- A fixed axle in a micro servo's gear train. Two steel gear clusters spin on it, one standing on the other.
- z 0 is the aluminium frame's deck. Below it the frame offers a hole of 0.8 mm H7, 2.35 deep, which must hold the axle fast.
- The clusters have bores of 0.80 to 0.82. The lower one must run with its underside at z 0.25, held to 0.005, and the upper one ends at z 3.50.
- An aluminium cover starts at z 3.55, with a socket of 0.8 H7 up to z 4.75 and, beyond it, a clearance hole of 0.7 up to z 5.15. It is lowered over the axle blind, and the axle has to line it up.
- Side load at stall: up to 60 N. The lower cluster turns at about 10,000 rpm, in grease.
- Quantity: 10,000 a year.

The bore limits this axle to 0.8 mm, so strength has to come from the steel. With 60 N in the middle of the 3.55 span, the moment is 60 x 3.55 / 4 = 53 N·mm. On a 0.79 pin (0.048 mm³) that makes about 1,100 MPa, which suits through-hardened 100Cr6. The ground surface also runs well against the clusters.

The foot is 0.815, a press fit of 0.005 to 0.015 in the H7 hole, and 2.3 long, so it stops just short of the hole's end. The rest is 0.79, which leaves 0.01 to 0.03 of play in the clusters and 0.01 to 0.02 in the cover's socket.

A collar of 1.4, 0.25 high, stops the pin on the deck and is the lower cluster's thrust face. Its height is ground to ±0.005. Heading forms it from wire without turning the whole pin down.

Both ends taper over 0.3, to start the press fit and to find the socket.

CAD program (OpenSCAD, mm):

```openscad
// Short pin.

$fn = 96;

fine_break = 0.1;
// where a wall is too thin for the whole lead-in, both parts have half of it
lead_in = 0.3;
half_lead_in = 0.15;
z_deck = 10.35;
deck_gap = 0.25;
thin_face = 0.4;
third_face = 0.55;
fourth_face = 1.2;
// end play and tilt take 0.11 of the gap over a thin wheel
thin_gap = 0.2;
wheel_gap = 0.15;
end_play = 0.05;
z_wheel_1 = z_deck + deck_gap;
z_wheel_2 = z_wheel_1 + thin_face + thin_gap;
z_wheel_3 = z_wheel_2 + thin_face + thin_gap;
z_wheel_4 = z_wheel_3 + third_face + wheel_gap;
z_wheel_5 = z_wheel_4 + fourth_face + wheel_gap;
z_bridge = z_wheel_5 + end_play;
bore_a = 0.8;
collar_d = 1.4;
pin_play = 0.01;
pin_grip = 0.015;
pin_foot = 2.3;
socket_a = 1.5 * bore_a;
bore = bore_a;
collar_h = z_wheel_1 - z_deck;
length = z_bridge + socket_a - z_deck;

foot_r = (bore + pin_grip) / 2;
pin_r = (bore - pin_play) / 2;

module pin() {
    rotate_extrude()
        polygon([
            [0, -pin_foot],
            [foot_r - fine_break, -pin_foot],
            [foot_r, lead_in - pin_foot],
            [foot_r, 0],
            [collar_d / 2, 0],
            [collar_d / 2, collar_h],
            [pin_r, collar_h],
            [pin_r, length - lead_in],
            [pin_r - half_lead_in, length],
            [0, length]
        ]);
}

pin();
```
